A 100 kHz transformer needs a former that holds its coil, ferrite core and pins on a circuit board.

- Core: two E halves, 16 g together, 25 mm wide and 25.2 mm long. The centre leg is 7.2 mm square, in a window 18 mm wide and 18 mm long.
- Coil: 15.6 mm long. It builds 3.55 mm on three sides and 4.95 mm on the board side.
- Pins: ten, 0.8 mm round, 13 mm long, in two rows of five at 5.08 mm. The rows are 20.32 mm apart, one beyond each coil end. Tips reach 3 mm below the board's top.
- Leads: at each end, two pairs of 1.4 mm sleeves leave on the board side, centred 2.54 mm either side of the middle. One pin takes two leads of two wraps each, 1 mm thick.
- Leads are dip-soldered to the pins. The plastic must be flame-retardant.
- Quantity: 1,000 a year.

The former must fill little of the core's window, yet guide eight leads to their pins. I choose glass-filled PBT, V0 grade, injection moulded, because it keeps hold of the pins during soldering. A mould for 1,000 a year would be dear, so a catalogue former should serve; its slots and feet must be checked against these sizes.

The tube has a 7.5 mm bore for the 7.2 mm leg and a 1.1 mm wall. With the coil on it, 0.6 mm stays free to each outer leg. The cheeks are 1 mm thick, which makes 17.6 mm overall in the 18 mm window.

Two slots in each cheek, 2.9 mm wide, run from the rim to the tube, and each passes two sleeves side by side. The leads then bend round posts with 0.6 mm edge radii. The posts grip the pins over 4.4 mm. Feet 12 mm high leave 5.6 mm of bare pin under the posts, enough for four 1 mm wraps.

The model, in build123d:

```python
"""Bobbin, coil axis along x. z = 0 is the core's underside, 12 mm above the board's top."""

from build123d import *

board_t = 1.6
lead_len = board_t + 1.4
grid = 2.54
bore, tube, tube_r, bobbin_len, cheek, bobbin_t = 7.5, 9.7, 0.9, 17.6, 17.2, 1
rail_w, rail_len, post_w, post_h, post_r, foot_h = 4.8, 26, 2.2, 6.4, 0.6, 12  # the feet leave room under the posts for two leads of two wraps each
pin_d, pin_len, pin_rows, pin_pitch, row_pins = 0.8, 13, 8 * grid, 2 * grid, 5
pin_top = pin_len - foot_h - lead_len
bobbin_pins = [(i * pin_rows / 2, i * (j - row_pins // 2) * pin_pitch) for i in (-1, 1) for j in range(row_pins)]
cheek_gap = bobbin_len - 2 * bobbin_t
slot_w = pin_pitch - post_w
UP = (Align.CENTER, Align.CENTER, Align.MIN)
DOWN = (Align.CENTER, Align.CENTER, Align.MAX)

with BuildPart() as bobbin:
    with BuildSketch(Plane.YZ), Locations((0, bore / 2)):
        RectangleRounded(tube, tube, tube_r)
    extrude(amount=bobbin_len / 2, both=True)
    with Locations((0, 0, -post_h)), GridLocations(bobbin_len - bobbin_t, 0, 2, 1):
        Box(bobbin_t, cheek, post_h + (bore + cheek) / 2, align=UP)
    with GridLocations(cheek_gap + rail_w, 0, 2, 1):  # rails under the core
        Box(rail_w, rail_len, bobbin_t, align=DOWN)
        with GridLocations(0, pin_pitch, 1, row_pins):  # posts for the pins; the leads leave through the slots between them
            Box(rail_w, post_w, post_h, align=DOWN)
        with GridLocations(0, rail_len - bobbin_t, 1, 2):  # feet
            Box(rail_w, bobbin_t, foot_h, align=DOWN)
    Box(bobbin_len, bore, bore, align=UP, mode=Mode.SUBTRACT)
    with Locations((0, 0, -post_h)), GridLocations(0, pin_pitch, 1, 2):  # the two middle slots run on through both cheeks, up to the tube
        Box(bobbin_len, slot_w, post_h - (tube - bore) / 2, align=UP, mode=Mode.SUBTRACT)
    fillet(bobbin.edges().filter_by(Axis.X).group_by(Axis.Z)[1], post_r)  # the edges that the leads are drawn round
    with Locations(*[(x, y, pin_top) for x, y in bobbin_pins]):
        Cylinder(pin_d / 2, pin_len, align=DOWN, mode=Mode.SUBTRACT)

result = bobbin.part
```
